- Closes the lower end of a front table leg and passes the table's weight to a levelling foot.
- Datum: the corner where the leg's two outer faces would meet, with x and y along them.
- Leg: mild steel angle, 45 x 45 mm outside, 3 mm thick, outer corner radius 27 mm. Its end is cut square.
- Levelling foot: M10 stem, 50 mm long, upright at x = 24, y = 24. A lock nut, 16 mm across flats, tightens from below.
- Load: the machine weighs about 900 N and may rock on two feet, so 450 N upward on the stem.
- Nothing may stand out past the leg's outer faces.
- Indoor floor, sometimes mopped.
- 240 a year.

The plate has to carry 450 N from a stem that stands 21 mm inside the leg's wall. I cut it from S235 by laser, so that it welds to the leg and is coated with the table.

The outline follows the leg: 45 x 45 mm with the same 27 mm outer corner, so its edge is flush with the leg's outer faces. The weld is a fillet inside the angle, on the plate's top, because a bead outside would stand out past those faces. The free inner corner is rounded to 8 mm.

Thickness comes from the thread. At 10 mm the M10 has one diameter of engagement, and no nut has to be welded on. Bending is then small: if one edge takes it all, 450 x 21 = 9,450 N mm at the wall's inner face, where the round corner leaves a width of 30 mm, on a section of 30 x 10²/6 = 500 mm³ gives 19 MPa. The hole is tapped right through, so the stem can rise inside the leg as the table is levelled.

CAD program (CadQuery, mm):

```python
"""Foot plate."""

import cadquery as cq

LEG_W = 45
LEG_T = 3
LEG_R = 24
TABLE_CORNER = LEG_R + LEG_T
FOOT_PLATE_T = 10
FOOT_AT = 24

plate = (
    cq.Workplane("XY")
    .box(LEG_W, LEG_W, FOOT_PLATE_T, centered=False)
    .edges("|Z and <X and <Y")
    .fillet(TABLE_CORNER)
    .edges("|Z and >X and >Y")
    .fillet(8)
    .faces(">Z")
    .workplane(origin=(FOOT_AT, FOOT_AT, FOOT_PLATE_T))
    .hole(10)
)

result = plate
```
